Sixteen arc magnets are glued to a motor shaft in two rows of eight. They are magnetised only later, but can slide out of place while the glue cures. I need one part that sets their spacing and lines up the poles of both rows; it stays in the rotor for life.

The shaft's seat is 33 mm in diameter. Each magnet is 45 mm long, with an inner radius of 16.55 mm and an outer radius of 19.65 mm. Neighbours in a row leave a parallel gap of 1.2 mm. A sleeve with an inner radius of 19.75 mm and a length of 91 mm covers both rows.

The rotor turns at up to 4,500 rpm and reaches about 110 °C. The part must not conduct or carry flux. Annual need: 6,000.

Two rows of 45 mm under a 91 mm sleeve leave 1 mm, so the part is a 1 mm ring between the rows with fingers reaching both ways. Because each pair of fingers grows from the same spot on the ring, the rows cannot be turned against each other.

It is moulded in PPS with 40 % glass, which stays stiff at 110 °C and neither conducts nor carries flux.

The ring fills the same radii as the magnets, 16.55 to 19.65 mm. Eight fingers on each side are 8 mm long, enough to guide a magnet's end. They are 1.05 mm wide at the root, which leaves 0.15 mm of play in the 1.2 mm gap, and taper by 0.6° a side for the mould and for an easy start. Radially they are 2.7 mm high, so they stay 0.2 mm inside the magnets' faces and touch neither shaft nor sleeve.

The model, in build123d:

```python
"""Magnet comb. Lies between the two rows of magnets; its fingers space the poles and clock one row to the other."""

from build123d import *

CORE_D = 33
POLES = 8
MAGNET_T = 3.1
BOND = 0.05
MAGNET_R = CORE_D / 2 + BOND + MAGNET_T
COMB_T = 1
FINGER_W = 1.05
FINGER_L = 8


def facing_forward(z):
    return Plane((0, 0, z), (-1, 0, 0), (0, 0, -1))


def ring(outside, bore, height):
    with BuildPart() as part:
        with BuildSketch():
            Circle(outside / 2)
            Circle(bore / 2, mode=Mode.SUBTRACT)
        extrude(amount=height)
    return part.part


with BuildPart() as part:
    add(ring(2 * MAGNET_R, 2 * (MAGNET_R - MAGNET_T), COMB_T))
    with BuildSketch(Plane.XY.offset(COMB_T), facing_forward(0)), PolarLocations(MAGNET_R - MAGNET_T / 2, POLES, 180 / POLES):
        Rectangle(MAGNET_T - 0.4, FINGER_W)
    extrude(amount=FINGER_L, taper=0.6)

result = part.part
```
